At the bottom of a valve's stem packing we need a base ring. It gives the lowest V-ring something to stand on and helps to spread that ring's lips when the gland is tightened.

It lies on the flat floor of a 32 mm bore, round a 24.5 mm stem; the floor has a 25.5 mm hole. The V-ring above has two downward lips with an 82° hollow between them, centred on a 28.25 mm diameter. The hollow is 3 mm wide at the lips' tips and has a relieved root 2 mm deep. Up to 3 mm of height is free from the floor to the lips' tips.

The gland presses down through the stack, and 19 bar comes up past the stem. This ring needn't seal, and pressure must get past it to the V-ring. The stem turns inside it. Corrosive cargo, −25 to 100 °C. 2,000 a year.

This ring supports and wedges but doesn't seal. PTFE, turned from tube, stands the cargo and doesn't score the stem.

Its top is a square ridge, 90° between the flanks, against the V-ring's 82° hollow. The blunter ridge meets the hollow at the edges of the lips first, so that gland pressure pushes them apart onto stem and bore. The crest stands 1.5 mm above the lips' tips and stays clear of the 2 mm deep root.

The lips stand 2.5 mm above the floor. The flanks run down to the ring's edges, which still leaves about 2.2 mm of height there and no knife edge.

There is 0.05 mm of play a side on stem and bore, 24.6 and 31.9 mm, so the ring drops in freely and lets pressure up to the lips.

CAD program (OpenSCAD, mm):

```openscad
// Lower adapter.

$fn = 96;

SHANK_D = 24.5;
GUIDE_PLAY = 0.05;
PACKING_D = 32;
LOWER_T = 2.5;
VEE_H = 1.5;
VEE_R = (PACKING_D + SHANK_D) / 4;
VEE_HALF = (PACKING_D - SHANK_D) / 4;

// A packing ring's square roof, from bore to stem; the next ring's lips stand on it at z.
function ridge(z, play) =
    let (half = VEE_HALF - play)
    [[VEE_R + half, z + VEE_H - half], [VEE_R, z + VEE_H], [VEE_R - half, z + VEE_H - half]];

points = concat(
    [[SHANK_D / 2 + GUIDE_PLAY, 0], [PACKING_D / 2 - GUIDE_PLAY, 0]],
    ridge(LOWER_T, GUIDE_PLAY)
);

rotate_extrude()
    polygon(points);
```
